- Holds the liquid round an ultrasonic atomiser in a fogging robot.
- Datum: fog axis, on the tops of four support posts; x across, y rearward, z up, in mm.
- Posts: x = ±72, y = −38 and 148; 2.9 screws from below.
- Atomiser: 140 × 88 × 28, centred on the axis; ears at x = ±78, 9.5 above its underside.
- Lid: 208 × 240, centred at y = 55, on a foam seal at z = 109.5; lid underside at 111.5; 2.9 screws at x = ±99, y = −40, 55 and 150.
- Float valve in the lid keeps the level near z = 80. If it sticks, 1.3 L/min must escape below the lid, inside the lid's 26 mm dip tube at (62, 68).
- Drain: M12 fitting, 6 bore, straight back at x = 0, z = 9.5.
- Room: x = ±170, y up to 185, 38 below the datum. In it stand a cable plug beyond x = −107, a converter beyond x = 107, and a board box and the tank's two posts in front of y = −68.
- Chlorine and peroxide disinfectants. 1,000 a year.

Polypropylene stands the disinfectants, and moulding gives tub, bosses and overflow together. Walls are 2.5 mm with 1° of draft. The tub is 180 × 230 mm at its top and holds about 2 L round the atomiser. A flange of the lid's size carries the seal, with six screw bosses below it.

A drain through the side of a flat floor would leave a layer standing. I sink a small pocket into the floor against the rear wall, so that the drain's bore reaches 5.5 mm below the bed. Only some 4 mL stay in the pocket. The 12.2 mm drain hole is drilled afterwards, which spares the mould a slide.

The overflow is a standpipe with a 13 mm bore, its rim at z = 97.5, well above the working level. With 5 mm of head over that rim it passes about 1.5 L/min, more than the stuck valve delivers, and the surface stays 9 mm below the lid.

The part in build123d (millimetres):

```python
"""Basin. Its z counts from the ground under the robot: the brief's datum lies at z = 438.5."""

import math
from functools import cache
from build123d import *

UP = (0, 0, 1)
LEFT = (-1, 0, 0)
BOTH = (-1, 1)
STANDING = (Align.CENTER, Align.CENTER, Align.MIN)
HANGING = (Align.CENTER, Align.CENTER, Align.MAX)


def sin(degrees):
    return math.sin(math.radians(degrees))


def cos(degrees):
    return math.cos(math.radians(degrees))


def tan(degrees):
    return math.tan(math.radians(degrees))


def grid(xs, ys):
    return [(x, y) for x in xs for y in ys]


def four(x, y, centre=(0, 0)):
    return [(centre[0] + a * x, centre[1] + b * y) for a in BOTH for b in BOTH]


PILOT, BOSS_D, BOSS_H, BOSS_FLOOR = 2.3, 7, 9.5, 2.5  # for 2.9 screws in plastic
BASIN_W, BASIN_L, BASIN_Y, BASIN_LOW, BASIN_TOP, BASIN_WALL = 180, 230, 55, 448, 548, 2.5
BASIN_FEET, LID_SCREWS = four(72, 93, (0, BASIN_Y)), grid((-99, 99), (-40, BASIN_Y, 150))
ATOMISER_EARS = [(-78, 0), (78, 0)]
OVERFLOW_AT, OVERFLOW_TOP, OVERFLOW_BORE = (62, 68), 536, 13  # takes the stuck float valve's 1.3 L/min with 5 of head, 9 below the lid
DRAIN_AT = (0, BASIN_LOW)
DRAIN_HOLE = 12.2
SUMP_DEEP = 12


def outline(*corners):
    """A closed outline through corners (u, v), or (u, v, radius) where the corner is rounded."""
    with BuildSketch() as sketch:
        Polygon(*[corner[:2] for corner in corners], align=None)
        for corner in corners:
            if len(corner) > 2:
                fillet(sketch.vertices().sort_by_distance((*corner[:2], 0))[0], corner[2])
    return sketch.sketch


def level(z):
    return Plane.XY.offset(z)


def holes(plane, spots, diameter, depth):
    """Drills the piece in hand from plane, against its normal."""
    with Locations(plane), Locations(*spots):
        Cylinder(diameter / 2, depth, align=HANGING, mode=Mode.SUBTRACT)


def block(xs, ys, zs, mode=Mode.ADD):
    with Locations((sum(xs) / 2, sum(ys) / 2, sum(zs) / 2)):
        Box(abs(xs[1] - xs[0]), abs(ys[1] - ys[0]), abs(zs[1] - zs[0]), mode=mode)


def pins(spots, low, high, d_low, d_high=None, mode=Mode.ADD):
    """Upright cylinders, or cones where they have draft."""
    with Locations(*[(x, y, low) for x, y in spots]):
        if d_high is None:
            Cylinder(d_low / 2, high - low, align=STANDING, mode=mode)
        else:
            Cone(d_low / 2, d_high / 2, high - low, align=STANDING, mode=mode)


def cones(spots, low, high, d_low, d_high=None):
    """The same as a solid of its own."""
    with BuildPart() as part:
        pins(spots, low, high, d_low, d_high)
    return part.part


def rounded_body(core, *corners):
    """A box with round corners whose side has the half section (radius, z), measured from the corners' centres at +-core."""
    section, (x, y) = outline(*corners), core
    with BuildPart() as part:
        block((-x, x), (-y, y), (corners[0][1], corners[-1][1]))
        for k, (cx, cy) in enumerate(((x, y), (-x, y), (-x, -y), (x, -y))):
            face = Pos(cx, cy) * Rot(0, 0, 90 * k) * (Plane.XZ * section)
            revolve(face, Axis((cx, cy, 0), UP), 90)
            extrude(face, amount=2 * (x if k % 2 else y), dir=(sin(90 * k), -cos(90 * k), 0))
    return part.part


MIDDLE = [(0, 0)]
BASIN_BED = BASIN_LOW + BASIN_WALL
BASIN_R = 16
LID_W = BASIN_W + 28
LID_L = BASIN_L + 10
BASIN_CORE = (BASIN_W / 2 - BASIN_R, BASIN_L / 2 - BASIN_R)


def sump(inset=0):
    """A pocket in the basin's floor, flush with its rear wall, so that the drain's bore lies below the bed."""
    low, top, core = BASIN_LOW - SUMP_DEEP + inset, BASIN_LOW + 10, (10, 6)
    radius = 8 - inset
    middle = BASIN_Y + BASIN_L / 2 - (BASIN_TOP - top) * tan(1) - core[1] - 8
    return Pos(DRAIN_AT[0], middle) * rounded_body(core, (0, low), (radius - (top - low) * tan(1), low, 3 - inset), (radius, top), (0, top))


def overflow_bore():
    return cones([OVERFLOW_AT], BASIN_LOW, OVERFLOW_TOP, OVERFLOW_BORE + 1.8, OVERFLOW_BORE)


@cache
def basin_room():
    inner = BASIN_R - BASIN_WALL
    with BuildPart() as room:
        add(Pos(0, BASIN_Y) * rounded_body(BASIN_CORE, (0, BASIN_BED), (inner - (BASIN_TOP - BASIN_BED) * tan(1), BASIN_BED, 2), (inner, BASIN_TOP), (0, BASIN_TOP)))
        add(sump(BASIN_WALL))
    return room.part


@cache
def basin_blank():
    """The basin as moulded, before the drain is drilled."""
    under = BASIN_TOP - BASIN_WALL
    with BuildPart() as basin:
        add(Pos(0, BASIN_Y) * rounded_body(BASIN_CORE, (0, BASIN_LOW), (BASIN_R - (BASIN_TOP - BASIN_LOW) * tan(1), BASIN_LOW, 4.5), (BASIN_R, BASIN_TOP), (0, BASIN_TOP)))
        with BuildSketch(level(under)):
            with Locations((0, BASIN_Y)):
                RectangleRounded(LID_W, LID_L, 10)
        extrude(amount=BASIN_WALL)
        add(sump())
        add(basin_room(), mode=Mode.SUBTRACT)
        pins([OVERFLOW_AT], BASIN_BED, OVERFLOW_TOP, OVERFLOW_BORE + 5.8, OVERFLOW_BORE + 4)
        add(overflow_bore(), mode=Mode.SUBTRACT)
        pins(LID_SCREWS, BASIN_TOP - BOSS_H - BOSS_FLOOR, under, BOSS_D - 0.6, BOSS_D)
        holes(level(BASIN_TOP), LID_SCREWS, PILOT, BOSS_H)
        pins(BASIN_FEET, BASIN_LOW - BOSS_H, BASIN_LOW, BOSS_D, BOSS_D + 0.6)
        holes(level(BASIN_LOW), BASIN_FEET, PILOT, BOSS_H)
        pins(ATOMISER_EARS, BASIN_BED, BASIN_BED + BOSS_H, BOSS_D, BOSS_D - 0.6)
        holes(level(BASIN_BED + BOSS_H), ATOMISER_EARS, PILOT, BOSS_H)
    return basin.part


DRAIN_FACE = Plane(origin=(DRAIN_AT[0], BASIN_Y + BASIN_L / 2 - (BASIN_TOP - DRAIN_AT[1]) * tan(1), DRAIN_AT[1]), x_dir=LEFT, z_dir=(0, cos(1), -sin(1)))


@cache
def make_basin():
    with BuildPart() as basin:
        add(basin_blank())
        holes(DRAIN_FACE.offset(1), MIDDLE, DRAIN_HOLE, BASIN_WALL + 2)
    return basin.part


result = make_basin()
```
